- Job: closes the top of a round floor robot and carries its panels and two boards. 60,000 a year.
- Datum: robot centre, x forward, y left; depths below the top face.
- Chassis: 340 mm rim, 7.5 deep. Six screws from below at (74, ±93), (40.5, ±64), (−96, ±114), seats 16 deep.
- Chassis wall: inside at radius 167.6. A recess insert in each flank, at ±119.7° from x, reaches in to radius 166 at its edges; lips on the shell stand behind it.
- Two flush panels, 2 thick, 252.4 across together. Screws from below at (−30, ±62), (62, ±62), (−40, ±104), (80, ±76); boss feet 7.5 deep.
- At (32.5, 0): 94.6 mm window; ring with three 2.2 mm pegs on radius 49.75; board with three screws on radius 45.5.
- Button, 24 mm: (−48, 0). Dome, 29 mm flange: (110, 0). Receiver board screws: (110, ±18). Both boards seat 8 deep.
- Bumper flange: 2.4 thick, flush, inner edge at radius 142.5; moves back 4.
- Two contact strips, 0.4 thick, 2.5 mm holes at x −114 and −120, y ±13.
- The dust bin slides underneath, 8 deep.
- Load: 100 N from a leaning hand.

One ABS moulding can carry all these seats, so the shell needs no brackets. Its floor is 2.4 mm thick and lies 2 mm below the top face, which brings the panels flush.

At the front the raised part ends at radius 136, so the bumper still has 2.5 mm of gap after its 4 mm of travel. A ledge reaches 15 mm further out, 0.6 mm under the flange, and closes that gap from below.

Six bosses run down to the chassis screws. A hand can lean right over one of them, so each must take the whole 100 N: on its 26 mm² that is 3.8 MPa, about a tenth of ABS's yield strength. Cups under the floor take the panels' bosses and screws.

The window's opening is 81 mm, which leaves a rim to glue the window to. Four 2.4 mm studs pass through the contact strips and are hot-staked to 3.8 mm heads, which saves four screws. Two ribs end 0.6 mm above the bin and keep it from tipping as it slides. They end at x −153, where their tops lie 0.7 mm under the bevelled rim; run back to x −156, they would break through it and stand up to 0.6 mm proud.

The model, in CadQuery:

```python
"""Top shell. z = 0 is the ground under the robot, 88 below the top face; z points up."""

import math
import cadquery as cq

WALL = 2.4
DRAFT = 0.6
PILOT = 2.3
BOSS = 6.2
SMALL_PILOT, SMALL_CLEAR, SMALL_BOSS = 1.7, 2.6, 4.8  # for 2.2 thread-forming screws
PCB = 1.6
R = 170
R_BEVEL = 161.5
TOP = 88
SEAM = 80.5
BODY_END = 2.5
STEP_R = 136
STEP_BLEND = 40
LEDGE_Z = 85
PANEL_Z = 86
OUTER_SEAM = 126.5
SEAM_GAP = 0.6
RING_X = 32.5
RING_OUT = 52
RING_IN = 47.5
BUTTON_X = -48
BUTTON_D = 24
DOME_X = 110
DOME_D = 26
RECESS_ANGLE = 119.7
TOWER_Z = 72  # where the top shell's bosses meet the chassis
TOWERS = [(x, s * y) for x, y in ((74, 93), (40.5, 64), (-96, 114)) for s in (1, -1)]
INNER_SCREWS = [(x, s * 62) for x in (-30, 62) for s in (1, -1)]
OUTER_SCREWS = [(x, s * y) for x, y in ((-40, 104), (80, 76)) for s in (1, -1)]
CUP_Z = 80.5
BIN_FRONT = -70
KEEPER_Y = 60
CONTACT_Y = 13
CONTACT_PEGS = (-114, -120)
WIRE_WAY = (-90, -74, 8)
LEAF_T = 0.4
STAKE_D = 2.4
STAKE_HEAD = 3.8
STAKE_H = 1
TOP_BOARD_Z = 78.4
PANEL_HOLE_R = 45.5
RECEIVER_HOLE = 18


def polar(r, angle, centre=(0, 0)):
    return centre[0] + r * math.cos(math.radians(angle)), centre[1] + r * math.sin(math.radians(angle))


def bearing(a, b):
    return math.degrees(math.atan2(b[1] - a[1], b[0] - a[0]))


def lean(height, angle=DRAFT):
    return height * math.tan(math.radians(angle))


def block(x0, x1, y0, y1, z0, z1):
    """A rectangle at z0, extruded to z1 and narrowing by the draft angle."""
    return (
        cq.Workplane("XY", origin=((x0 + x1) / 2, (y0 + y1) / 2, z0))
        .rect(x1 - x0, y1 - y0)
        .extrude(z1 - z0, taper=DRAFT)
    )


def turned(*profile, start=0, end=360):
    """A profile of (radius, z) revolved about a vertical axis."""
    return (
        cq.Workplane("XZ")
        .polyline(profile)
        .close()
        .revolve(end - start, (0, 0, 0), (0, 1, 0))
        .rotate((0, 0, 0), (0, 0, 1), start)
    )


def post(points, d, z0, z1, angle=DRAFT):
    """Diameter d at z0, narrowing toward z1; a negative angle widens it."""
    height = abs(z1 - z0)
    cone = cq.Solid.makeCone(
        d / 2, d / 2 - lean(height, angle), height, cq.Vector(0, 0, z0), cq.Vector(0, 0, z1 - z0)
    )
    return cq.Workplane("XY").pushPoints(points).eachpoint(lambda loc: cone.moved(loc))


def pin(points, d, z0, z1):
    return cq.Workplane("XY", origin=(0, 0, z0)).pushPoints(points).circle(d / 2).extrude(z1 - z0)


def step_outline(more, z):
    """The raised part of the top: round in front, sweeping out to the rim at the bumper's ends."""
    r, blend, x = STEP_R + more, STEP_BLEND - more, BODY_END + more
    centre = (x + blend, math.sqrt((r + blend) ** 2 - (x + blend) ** 2))
    angle = bearing((0, 0), centre)
    touch, mid, end = polar(r, angle), polar(blend, 180 + angle / 2, centre), (x, centre[1])
    flip = lambda p: (p[0], -p[1])
    return (
        cq.Workplane("XY", origin=(0, 0, z))
        .moveTo(*flip(touch))
        .threePointArc((r, 0), touch)
        .threePointArc(mid, end)
        .lineTo(x, R + 20)
        .lineTo(-R - 20, R + 20)
        .lineTo(-R - 20, -R - 20)
        .lineTo(x, -R - 20)
        .lineTo(*flip(end))
        .threePointArc(flip(mid), flip(touch))
        .close()
        .val()
    )


def step(more, z0, z1):
    """The step outline at z0, narrowing by the draft angle up to z1."""
    wires = [step_outline(more, z0), step_outline(more - lean(z1 - z0), z1)]
    return cq.Workplane(obj=cq.Solid.makeLoft(wires, True))


PANEL_HOLES = [polar(PANEL_HOLE_R, a, (RING_X, 0)) for a in (60, 180, 300)]
RING_PEGS = [polar((RING_OUT + RING_IN) / 2, a, (RING_X, 0)) for a in (0, 120, 240)]

under = PANEL_Z - WALL

# The flat top with its bevel
shell = (
    cq.Workplane("XZ")
    .moveTo(0, TOP)
    .lineTo(R_BEVEL, TOP)
    .lineTo(R - 0.9, TOP - 3.6)
    .threePointArc((R - 0.25, TOP - 4.2), (R, TOP - 5))
    .lineTo(R + 0.05, SEAM)
    .lineTo(0, SEAM)
    .close()
    .revolve(360, (0, 0, 0), (0, 1, 0))
    .intersect(step(0, LEDGE_Z - 5, TOP + 1))
)

# the ledge that the bumper's flange slides over
ledge = step(15, LEDGE_Z - 5, LEDGE_Z).intersect(post([(0, 0)], 2 * R_BEVEL - 3, SEAM, LEDGE_Z + 1))
shell = shell.union(ledge)

room = turned(
    (0, SEAM - 1),
    (R - WALL, SEAM - 1),
    (R - WALL - 0.05, TOP - 5.5),
    (R_BEVEL - 0.6, TOP - WALL),
    (OUTER_SEAM + 3, TOP - WALL),
    (OUTER_SEAM + 2.4, under),
    (0, under),
)
shell = (
    shell.cut(room.intersect(step(-WALL, SEAM - 2, TOP)))
    .cut(post([(0, 0)], 2 * R - 2 * WALL - 0.2, SEAM - 1, LEDGE_Z - WALL))
    .cut(post([(0, 0)], 2 * OUTER_SEAM + SEAM_GAP, TOP + 1, PANEL_Z))
)

# lips inside the chassis wall and behind the recess inserts
lips = turned(
    (165.8, SEAM - 2.9), (167.3, SEAM - 2.9), (167.4, SEAM + 3), (165.7, SEAM + 3.8), start=93, end=111
)
for a in (-6, 6):
    lips = lips.union(
        turned(
            (164, SEAM - 2.9),
            (165.7, SEAM - 2.9),
            (165.8, SEAM + 3.8),
            (163.9, SEAM + 4.6),
            start=RECESS_ANGLE + a - 0.8,
            end=RECESS_ANGLE + a + 0.8,
        )
    )
shell = shell.union(lips).union(lips.mirror("XZ"))

# bosses, and cups for the screws of the panels
board_holes = PANEL_HOLES + [(DOME_X, s * RECEIVER_HOLE) for s in (1, -1)]
panel_screws = INNER_SCREWS + OUTER_SCREWS
shell = (
    shell.union(post(TOWERS[:4], BOSS, TOWER_Z, under + 1, -DRAFT))
    .union(post(TOWERS[4:], BOSS, TOWER_Z, TOP - WALL + 1, -DRAFT))
    .union(post(panel_screws, 9, CUP_Z - 1.6, under + 1, -DRAFT))
    .union(post(board_holes, SMALL_BOSS, TOP_BOARD_Z + PCB, under + 1, -DRAFT))
)

# studs that are hot-staked over the fan contacts, and the channel that keeps their leads out of the bin's way
studs, seat = [(x, s * CONTACT_Y) for x in CONTACT_PEGS for s in (1, -1)], under - LEAF_T
shell = shell.union(pin(studs, STAKE_D, seat, under + 1)).union(pin(studs, STAKE_HEAD, seat - STAKE_H, seat))
for dy in (-2.2, 2.2):
    shell = shell.union(
        block(*WIRE_WAY[:2], WIRE_WAY[2] + dy - 0.7, WIRE_WAY[2] + dy + 0.7, under + 1, under - 2.4)
    )

# two ribs keep the bin from tipping as it slides, and end before the bevel comes down to their tops
rib = block(-153, BIN_FRONT - 4, KEEPER_Y - 0.75, KEEPER_Y + 0.75, PANEL_Z - 0.2, SEAM + 0.1)
shell = shell.union(rib).union(rib.mirror("XZ"))

shell = (
    shell.cut(pin(TOWERS, PILOT, TOWER_Z, under))
    .cut(post(panel_screws, 5.4, CUP_Z, PANEL_Z, -DRAFT))
    .cut(pin(panel_screws, SMALL_CLEAR, CUP_Z - 2, CUP_Z))
    .cut(pin(board_holes, SMALL_PILOT, TOP_BOARD_Z, PANEL_Z))
)

# openings for the display, the ring's pegs, the button and the dome
shell = (
    shell.cut(post([(RING_X, 0)], 81, PANEL_Z, under))
    .cut(pin(RING_PEGS, 2.4, under, PANEL_Z))
    .cut(post([(BUTTON_X, 0)], BUTTON_D + 0.45, PANEL_Z, under))
    .cut(post([(DOME_X, 0)], DOME_D + 3.4, PANEL_Z, PANEL_Z - 1.2))
    .cut(post([(DOME_X, 0)], DOME_D - 4, PANEL_Z, under))
)

result = shell
```
